On the sloping desk of a floor scrubber's handle console this part carries four rocker switches and the lamps of the battery gauge, and closes the opening through which they are wired. The opening is 64 x 128 mm, the long way across the machine, in the middle of a flat area of 90 x 166 mm on a 5 mm plastic wall. Each rocker snaps into a 37 x 21 mm cutout in 1.5 mm sheet and covers 44 x 25 mm; the gauge is a 20 x 100 mm board with five lamps in a row at 10 mm pitch and a mounting hole 45 mm to either side of its middle, and it hangs below on 10 mm spacers. A clear adhesive film of 16 x 106 mm, stuck on top over the row, seals the holes of lamps and spacers. Operators press the switches with wet hands, and we build 2,000 machines a year.

The rockers' barbs fix the thickness at 1.5 mm. I choose mild steel S235, laser-cut and zinc plated: it stays flat under a thumb, and at this volume a flat blank needs no tool.

The outline is 88 x 162 mm with 5 mm corners. It overlaps the opening by 12 mm on the long sides and 17 at the ends, enough for a seal and for four 4.5 mm screw holes near the corners, outside the opening.

The rockers stand side by side, nearest the operator, 11 mm off the centre line and 30 mm apart. That leaves 5 mm between their frames and 9 mm of steel between cutouts. The lamps get a row of five 4.2 mm holes on the far side, 20 mm off the centre line, where a hand on the switches doesn't cover them. Two more 4.2 mm holes take the board's spacers. All cutouts fall inside the 64 x 128 mm opening.

The part in CadQuery (millimetres):

```python
"""Switch panel, drawn where it sits in the machine: x runs aft, toward the operator, and z up from the floor.
DESK is the middle of its underside, over the middle of the opening and 1.4 mm off the desk, on the squeezed seal."""

import cadquery as cq

DESK_CORNER, DESK_SLOPE, PANEL_T = (1258, 915), 32, 1.5
GASKET_GAP = 1.4
DESK_PANEL = (88, 162)
ROCKER_X, ROCKER_PITCH, GAUGE_X, GAUGE, LED_PITCH, LEDS = 11, 30, -20, (20, 100), 10, 5

DESK_SEAT = cq.Location((DESK_CORNER[0], 0, DESK_CORNER[1]), (0, 1, 0), DESK_SLOPE) * cq.Location((-60, 0, 0))
DESK = DESK_SEAT * cq.Location((0, 0, GASKET_GAP))
DESK_SCREWS = [(x * (DESK_PANEL[0] - 14) / 2, y * (DESK_PANEL[1] - 16) / 2) for x, y in ((-1, -1), (1, -1), (1, 1), (-1, 1))]
ROCKERS = [(ROCKER_X, (k - 1.5) * ROCKER_PITCH) for k in range(4)]
LED_Y = [(k - (LEDS - 1) / 2) * LED_PITCH for k in range(LEDS)]
GAUGE_HOLES = [(GAUGE_X, s * (GAUGE[1] / 2 - 5)) for s in (-1, 1)]

panel = (
    cq.Workplane("XY")
    .rect(*DESK_PANEL)
    .extrude(PANEL_T)
    .edges("|Z")
    .fillet(5)
    .faces(">Z")
    .workplane(origin=(0, 0, 0))
    .pushPoints(DESK_SCREWS)
    .hole(4.5)
    .pushPoints([(GAUGE_X, y) for y in LED_Y] + GAUGE_HOLES)
    .hole(4.2)
    .pushPoints(ROCKERS)
    .rect(37, 21)
    .cutThruAll()
)

result = cq.Workplane(obj=panel.val().moved(DESK))
```
